A cylinder in a demolition cutter needs its rod end closed and sealed round a 125 mm rod, at up to 300 bar and in constant dust. The barrel is 228 mm outside with an M180 x 2 thread 30 mm deep in its end, then a 170 mm bore; a guard's lid comes within 11 mm of that end on the inboard side, and 16 mm remains elsewhere. At full stroke the piston stops against this part, 60 mm inside the barrel, with up to 622 kN, while the rod's oil outlet, centred 9 mm from the piston's face, must stay open. It must not work loose, and 200 a year are made.

Everything here is round and close-fitting, and nothing is welded to it, so it is turned in C45. A 6 mm collar seats on the barrel's end and stays under the lid.

The M180 thread carries the piston's stop. With about 21 mm engaged and half of that counted in shear, 622 kN gives some 100 MPa. Below it a 169.9 mm pilot centres the gland and carries an O-ring groove with room for a back-up ring.

Inside, from the dusty end, come grooves for a wiper, a guide ring, the rod seal and a second guide ring. Guides on both sides of the seal keep the rod off the steel. The last 14 mm opens to 142 mm, so oil still reaches the rod's outlet with the piston against the gland.

Four holes take a pin spanner. Twelve 6.6 mm holes in the collar mean that one always lies near the outboard side, where a lock screw's head has room under the guard.

The model, in CadQuery:

```python
"""Gland, dusty end up. The barrel's end is at z = -84; z = 0 is the axis of the rod's eye when the rod is fully in."""

import math
import cadquery as cq

M6_CLEAR = 6.6
RUN = 0.1


def polar(radius, angle, centre=(0, 0)):
    return centre[0] + radius * math.cos(math.radians(angle)), centre[1] + radius * math.sin(math.radians(angle))


def circle_of(diameter, count, start=0, centre=(0, 0)):
    return [polar(diameter / 2, start + 360 * k / count, centre) for k in range(count)]


BORE = 170
ROD_D = 125
GLAND_TOP = -78
BARREL_TOP = -84
GLAND_END = -144
GLAND_THREAD = 180
GUIDE_W = 9.7
ROD_GUIDE_T = 1.5
SPANNER_HOLE = 10
SPANNER_DEPTH = 12
GLAND_SPANNER = circle_of(160, 4, 45)
GLAND_LOCKS = circle_of(202, 12)  # once the gland is tight, the barrel is drilled and tapped for the lock screw through the outboard hole
WIPER_Z, WIPER_W, WIPER_D, ROD_SEAL_Z, ROD_SEAL_W, ROD_SEAL_D = GLAND_TOP - 8.5, 6, 133, GLAND_TOP - 35.8, 12.4, 145
GLAND_GUIDES, GLAND_RING_Z, GLAND_RING_W, GLAND_RING_ROOT = [GLAND_TOP - 20.7, GLAND_TOP - 48.4], GLAND_END + 13, 7.4, BORE - 8.2

# (diameter, z, chamfer) from the top down
GLAND_OUTSIDE = [(222, GLAND_TOP, 1), (222, BARREL_TOP, 0), (GLAND_THREAD, BARREL_TOP, 0), (GLAND_THREAD, BARREL_TOP - 27, 1.5), (BORE - RUN, BARREL_TOP - 27, 0), (BORE - RUN, GLAND_END, 2)]
GLAND_INSIDE = [(ROD_D + 0.4, GLAND_TOP, 0.5), (ROD_D + 0.4, GLAND_END + 14, 0.5), (142, GLAND_END + 14, 0), (142, GLAND_END, 1)]

# (bottom, top, root diameter)
OUTER_GROOVES = [(BARREL_TOP - 4, BARREL_TOP, GLAND_THREAD - 3), (GLAND_RING_Z, GLAND_RING_Z + GLAND_RING_W, GLAND_RING_ROOT)]
INNER_GROOVES = [(WIPER_Z, WIPER_Z + WIPER_W, WIPER_D), (ROD_SEAL_Z, ROD_SEAL_Z + ROD_SEAL_W, ROD_SEAL_D),
                 *((z, z + GUIDE_W, ROD_D + 2 * ROD_GUIDE_T) for z in GLAND_GUIDES)]


def chamfered(outside, inside):
    """The outline of a turned piece as points (radius, z), down the outside and up the inside."""
    ring = [*outside, *reversed(inside)]
    points, broken = [cq.Vector(d / 2, z) for d, z, _ in ring], []
    for k, (point, (_, _, size)) in enumerate(zip(points, ring)):
        ends = [point + (points[n % len(ring)] - point).normalized() * size for n in (k - 1, k + 1)] if size else [point]
        broken += [(p.x, p.y) for p in ends]
    return broken


def ring(inner, outer, bottom, top):
    """A plain ring between two diameters and two heights."""
    return cq.Workplane("XY", origin=(0, 0, bottom)).circle(outer / 2).circle(inner / 2).extrude(top - bottom)


def drilling(diameter, depth):
    """What a hole takes out, down from z = 0, ending in a drill's point."""
    return (
        cq.Workplane("XZ")
        .polyline([(0, 0), (diameter / 2, 0), (diameter / 2, -depth), (0, -depth - 0.3 * diameter)])
        .close()
        .revolve(360, (0, 0, 0), (0, 1, 0))
        .val()
    )


gland = cq.Workplane("XZ").polyline(chamfered(GLAND_OUTSIDE, GLAND_INSIDE)).close().revolve(360, (0, 0, 0), (0, 1, 0))
for bottom, top, root in OUTER_GROOVES:
    gland = gland.cut(ring(root, GLAND_THREAD + 1, bottom, top))
for bottom, top, root in INNER_GROOVES:
    gland = gland.cut(ring(ROD_D - 1, root, bottom, top))

face = cq.Workplane("XY", origin=(0, 0, GLAND_TOP))
spanner_hole = drilling(SPANNER_HOLE, SPANNER_DEPTH)
gland = (
    gland
    .cut(face.pushPoints(GLAND_SPANNER).eachpoint(lambda loc: spanner_hole.moved(loc)))
    .cut(face.pushPoints(GLAND_LOCKS).circle(M6_CLEAR / 2).extrude(BARREL_TOP - GLAND_TOP))
)

result = gland
```
